This part fixes a small upright air slide to a shelf in a wafer loader. Measure x down from the slide's top end, y across from its centre line and h out from its flat back.

- Slide: M4 threads at x 10.5 and 45.5, y 0. Two 2.5 mm dowels stand 2 mm out at x 10.5 and 30, y -11.4; they only guide the part into place.
- Shelf: its top face is at x 36. M4 screws come up through it at h 8, y -6.5 and 9.5. Two 2 mm locating pins, one round and one diamond, stand at h 11, y -9 and 12. The shelf's edge is at h 4.
- Room: within the slide's outline, x 0 to 51.5 and y ±16.
- Load: a 50 N knock on the slide's arm brings 6.1 N·m of tipping and 3.8 N·m of twist to the shelf.
- Clean, dry room; no paint.
- 200 a year.

The shelf's edge comes within 4 mm of the slide's back, so whatever lies behind it must be thin and flat. I use a 3 mm plate with countersunk M4 holes, which keep the heads below its surface. A tab 5 mm thick and 26 mm wide stands out from it, with its lower face on the shelf. It gives the M4 screws seven turns of thread and takes the two pins in reamed holes.

The slide screws are 35 mm apart, so the knock pulls the upper one with (6,100 + 50 × 9.5) / 35, about 190 N. Through the dowel hole next to the tab, the plate then sees about 140 MPa, roughly half the yield of 6061-T6. The tab's root sees about 55 MPa.

The dowel holes are 2.6 mm, an easy fit, and stop 0.7 mm short of the outer face. The plate is narrower on one side above the tab. It is milled from bar, mostly from one side, and anodised instead of painted.

The part in build123d (millimetres):

```python
"""Base block. x and y are the brief's; z is minus h, so the part lies below z = 0."""

from build123d import *

CLEARANCE = {2: 2.2, 2.5: 2.7, 3: 3.2, 4: 4.3}  # ISO 273 fine
COUNTERSINK = 8.2
DOWEL_ROOM = 2.3
DOWEL_SLIP = 2.6
MOUNT_X = (10.5, 45.5)
LOCATOR_X = (10.5, 30)
BASE_DOWELS = [(x, -11.4) for x in LOCATOR_X]
BASE_T, BASE_MARGIN, BASE_FAR, BASE_NEAR, BASE_NARROW, BASE_R = 3, 4.7, -13.6, 14.5, 6.3, 1.6
TAB_X, TAB_T, TAB_FAR, TAB_H = 31, 5, -11.5, 13
TAB_HOLE_PITCH, TAB_HOLE_H = 16, 8  # M4 for the host
TAB_PIN_D, TAB_PIN_PITCH, TAB_PIN_H = 2, 21, 11  # H7, for the host's round and diamond pins
TAB_HOLES_Y, TAB_PINS_Y = ([(TAB_FAR + BASE_NEAR + s * pitch) / 2 for s in (-1, 1)] for pitch in (TAB_HOLE_PITCH, TAB_PIN_PITCH))
PX = (1, 0, 0)
PY = (0, 1, 0)
PZ = (0, 0, 1)
NZ = (0, 0, -1)
DOWN = (Align.CENTER, Align.CENTER, Align.MAX)


def facing(way, point, turn=0):
    """A place whose z points that way."""
    return Location(Plane(point, x_dir=PY if way[0] else PX, z_dir=way)) * Rot(0, 0, turn)


def on(way, points, frame=Location()):
    """Places for holes in a face that looks that way."""
    return Locations(*(frame * facing(way, p) for p in points))


def flat_hole(d, depth):
    Cylinder(d / 2, depth, align=DOWN, mode=Mode.SUBTRACT)


def countersunk(d):
    Cone(0, d / 2, d / 2, align=DOWN, mode=Mode.SUBTRACT)


def block(x, y, z, mode=Mode.ADD):
    with Locations((min(x), min(y), min(z))):
        Box(abs(x[1] - x[0]), abs(y[1] - y[0]), abs(z[1] - z[0]), align=Align.MIN, mode=mode)


def outline(plane, corners):
    """A sketch through corners (u, v) or (u, v, radius)."""
    with BuildSketch(plane) as sketch:
        Polygon(*(c[:2] for c in corners), align=None)
        for u, v, radius in (c for c in corners if len(c) == 3):
            fillet(sketch.vertices().sort_by_distance((u, v, 0))[0], radius)
    return sketch.sketch


BASE_X = (MOUNT_X[0] - BASE_MARGIN, MOUNT_X[1] + BASE_MARGIN)
BASE_OUTLINE = [(BASE_X[0], BASE_FAR), (BASE_X[1], BASE_FAR), (BASE_X[1], BASE_NEAR), (TAB_X, BASE_NEAR),
                (TAB_X, BASE_NARROW, BASE_R), (BASE_X[0], BASE_NARROW)]

with BuildPart() as base:
    extrude(outline(Plane.XY, BASE_OUTLINE), BASE_T, dir=NZ)
    block((TAB_X, TAB_X + TAB_T), (TAB_FAR, BASE_NEAR), (-TAB_H, -BASE_T))
    with on(NZ, [(x, 0, -BASE_T) for x in MOUNT_X]):
        flat_hole(CLEARANCE[4], BASE_T)
        countersunk(COUNTERSINK)
    with on(PZ, [(x, y, 0) for x, y in BASE_DOWELS]):
        flat_hole(DOWEL_SLIP, DOWEL_ROOM)
    with on(PX, [(TAB_X + TAB_T, y, -TAB_HOLE_H) for y in TAB_HOLES_Y]):
        flat_hole(4, TAB_T)
    with on(PX, [(TAB_X + TAB_T, y, -TAB_PIN_H) for y in TAB_PINS_Y]):
        flat_hole(TAB_PIN_D, TAB_T)

result = base.part
```
